Each leg of a camera drone is an 8 x 5 mm carbon tube that must come out with one screw. Design its holder, which stands on the lower deck. In mm: x outward from the craft's axis, y along it, z up from the deck's top.

- The leg's axis passes (47.5, 0, -1.5) and slopes outward and down at 45 degrees. The deck, 2 thick, has a slot for it, 9 wide and open outward from x 34.4.
- From below come 2.2 x 6.5 screws at (45, ±10.7), and M3 screws at (31.6, ±9.6) that reach 4 above the deck and also hang the camera.
- Keep outside x 26.5, where a lead passes, and leave room for a screwdriver at (39.8, ±16.5). The next deck is 52 up.

A hard landing pushes up with 18 N, 97.5 farther out than the given point, and the camera pulls down with 4 N. Make 6,000 a year.

The landing gives 18 N x 97.5 mm = 1.8 N m, so the leg gets a seat 20 mm deep, which turns that into roughly 130 N near each end. Tilting about its inner edge, the block loads each outer deck screw with about 60 N. Glass-filled nylon holds both, and it can be moulded.

The block is 27.6 mm wide on the deck and reaches from x 27.5 to 54, clear of lead and screwdriver. One screw crosses the leg 8.5 mm up its seat. Its head lies in a dish, and its far boss stands in the deck's slot.

A solid block would sink as it cools. Two deep wells beside the leg, and pockets in sole and back, take out the thick places. The wells stand square to the sloping face, so the mould's cavity forms them with the dish; a slide forms the leg's seat. They end 4 mm above the sole, the length of the M3 inserts. The sole's holes run at 45 degrees to the mould's opening, so they are drilled in a jig.

CAD program (build123d, mm):

```python
"""Leg bracket, built in the leg's frame: the origin is the brief's point on the leg's axis, z runs up the leg, and x outward and up, square to it.

Heights in the craft's frame put the deck's top at -42, not at 0 as in the brief.
"""

import math
from functools import cache
from build123d import *

PLATE = 2  # all plates
LOWER_Z = -44
BAY_FLOOR = LOWER_Z + PLATE
DRAFT = 1
PLAY = 0.1
PILOT_22 = 1.8
PILOT_25 = 2.0
INSERT_D = 4
INSERT_L = 4
LEG_ANGLE = 45
LEG_START = (47.5, -43.5)
LEG_D = 8
LEG_SEAT = 20
LEG_SHOULDER = 1
BRACKET_FACE, BRACKET_L, BRACKET_SCREW, BRACKET_DISH = 7, 25.8, 8.5, (3.7, 5.9, 1.2)  # square to the leg, and up it; the dish's radii and depth
BRACKET_IN, BRACKET_OUT, BRACKET_ROUND, BRACKET_EDGE = 27.5, 54, 6, 1.5
BRACKET_SIDE = [(13.8, BAY_FLOOR), (11.6, -30), (7.4, -19.5)]  # half width, z: the flanks bulge
WELL, WELL_AT, BRACKET_WALL, PILOT_DEPTH = (5, 6.6), (7.6, 14.8), 1.7, 4.6  # across and up the leg
BRACKET_KEEL = [(3, 12.4), (3, 23.6)]  # half width, and up the leg
BRACKET_POCKETS = [[(5.9, -1), (8.2, -1), (8.2, 9.6), (5.9, 9.6)], [(5.6, 20.1), (8, 20.1), (6.7, 23.6), (4.8, 23.6)]]
BRACKET_SCREWS = [(45, -10.7), (45, 10.7)]
BELLY_SCREWS = [(31.6, -9.6), (31.6, 9.6)]
UP = (Align.CENTER, Align.CENTER, Align.MIN)
LEG = Pos(LEG_START[0], 0, LEG_START[1]) * Rot(0, -LEG_ANGLE, 0)  # z runs up the leg
UPRIGHT = LEG.inverse()  # the craft's frame, seen from the leg


def outline(points, radius=0.0, grow=0.0):
    """A polygon through the points, grown all round and with its corners rounded."""
    points = [Vector(*p) for p in points]
    if sum(a.cross(b).Z for a, b in zip(points, points[1:] + points[:1])) < 0:
        points.reverse()
    moved = []
    for a, b, c in zip(points[-1:] + points[:-1], points, points[1:] + points[:1]):
        m, n = (way.normalized().cross(Vector(0, 0, 1)) for way in (b - a, c - b))
        moved.append(b + (m + n) * (grow / (1 + m.dot(n))))
    face = Face(Wire.make_polygon(moved))
    return face.fillet_2d(radius, face.vertices()) if radius else face


def symmetric(half, radius=0.0, grow=0.0):
    """The same from the right half of an outline, listed from the bottom up."""
    return outline(half + [(-x, y) for x, y in reversed(half)], radius, grow)


def turning(profile):
    """A half section for a revolve about z, from radius and height pairs."""
    return Plane.XZ * outline(profile)


def sole(height=0.0):
    """The level plane so high over the lower deck, in the leg's frame."""
    return Plane(UPRIGHT * Pos(0, 0, BAY_FLOOR + height))


def bracket_back(depth=0.0):
    """The upright plane that faces the craft's axis; its normal points into the bracket."""
    return Plane(UPRIGHT * Pos(BRACKET_IN + depth, 0, BAY_FLOOR) * Rot(0, 90, 0))


@cache
def bracket_bore():
    """The leg's seat, with its lead-in and shoulder."""
    r, stop = (LEG_D + PLAY) / 2, LEG_D / 2 - LEG_SHOULDER
    with BuildPart() as bore:
        revolve(turning([(0, -30), (r + 0.4, -30), (r + 0.4, -0.5), (r, 0.5), (r, LEG_SEAT), (stop, LEG_SEAT), (stop - 0.1, BRACKET_L - 2), (0, BRACKET_L - 2)]), Axis.Z)
    return bore.part


@cache
def bracket_wells():
    """Two deep wells. They stand square to the face and not upright, so that the mould's cavity forms them"""
    with BuildPart() as wells:
        for side in (1, -1):
            for x, shrink in ((BRACKET_FACE + 1, 0), (-BRACKET_L / 2, 0.55)):
                with BuildSketch(Plane.YZ.offset(x)):
                    with Locations((side * WELL_AT[0], WELL_AT[1])):
                        Ellipse(WELL[1] / 2 - shrink, WELL[0] / 2 - shrink, rotation=90)
            loft()
        split(bisect_by=sole(INSERT_L))
        split(bisect_by=bracket_back(BRACKET_WALL))
    return wells.part


@cache
def bracket_pockets():
    """In the sole and the back, against sink marks."""
    ceiling = Plane.YZ.offset(BRACKET_FACE - BRACKET_WALL)
    with BuildPart() as pockets:
        extrude(ceiling * symmetric(BRACKET_KEEL, 0.8), 30, dir=(-1, 0, 0), taper=-DRAFT)
        with Locations((0, 0, BRACKET_L / 2)):
            Cylinder(LEG_D / 2 + BRACKET_WALL, 2 * BRACKET_L, mode=Mode.SUBTRACT)
        split(bisect_by=Plane.YZ, keep=Keep.BOTTOM)
        for side in (1, -1):
            for pocket in BRACKET_POCKETS:
                extrude(ceiling * outline([(side * y, z) for y, z in pocket], 0.7), 30, dir=(-1, 0, 0), taper=-DRAFT)
    return pockets.part


@cache
def leg_bracket_moulding():
    """A full, rounded block on the lower deck, with a dished screw through the leg and a deep well on each side of it."""
    face, top = Plane.YZ.offset(BRACKET_FACE), Plane(Pos(0, 0, BRACKET_L) * Rot(0, DRAFT, 0))
    floor, rim, depth = BRACKET_DISH
    seat = Pos(BRACKET_FACE - depth, 0, BRACKET_SCREW) * Rot(0, 90, 0)
    with BuildPart() as block:
        with BuildSketch(Plane.YZ.offset(BRACKET_IN)):
            with BuildLine():
                ThreePointArc(*BRACKET_SIDE)
                Polyline((0, BAY_FLOOR), BRACKET_SIDE[0])
                Polyline(BRACKET_SIDE[-1], (0, BRACKET_SIDE[-1][1]))
                mirror(about=Plane.YZ)
            make_face()
        extrude(amount=BRACKET_OUT - BRACKET_IN)
        fillet(block.faces().sort_by(Axis.X)[-1].edges().filter_by(GeomType.CIRCLE), BRACKET_ROUND)
    with BuildPart() as bracket:
        add(UPRIGHT * block.part)
        split(bisect_by=face, keep=Keep.BOTTOM)
        split(bisect_by=top, keep=Keep.BOTTOM)
        rims = {edge for plane in (face, top) for side in bracket.faces().filter_by(plane) for edge in side.edges()}
        fillet([edge for edge in rims if edge.bounding_box().max.Z > BRACKET_L / 2 and edge.bounding_box().max.X > 0], BRACKET_EDGE)
        with Locations(Pos(0, 0, BRACKET_SCREW) * Rot(0, -90, 0)):  # the screw's far boss stands in the deck's slot
            Cone(3.6, 3.4, BRACKET_FACE + 0.6, align=UP)
        revolve(seat * turning([(0, -14), (PILOT_25 / 2, -14), (PILOT_25 / 2, 0), (floor, 0), (2 * rim - floor, 2 * depth), (0, 2 * depth)]), Axis.Z.located(seat), mode=Mode.SUBTRACT)
        add([bracket_bore(), bracket_wells(), bracket_pockets()], mode=Mode.SUBTRACT)
    return bracket.part


def bracket_pilots():
    """Place, diameter and depth of the holes in the sole."""
    return [(UPRIGHT * Pos(x, y, BAY_FLOOR), d, PILOT_DEPTH) for places, d in ((BRACKET_SCREWS, PILOT_22), (BELLY_SCREWS, INSERT_D)) for x, y in places]


with BuildPart() as bracket:
    add(leg_bracket_moulding())
    for place, d, depth in bracket_pilots():
        revolve(place * turning([(0, -1), (d / 2, -1), (d / 2, depth), (0, depth + d / 2 * math.tan(math.radians(31)))]), Axis.Z.located(place), mode=Mode.SUBTRACT)

result = bracket.part
```
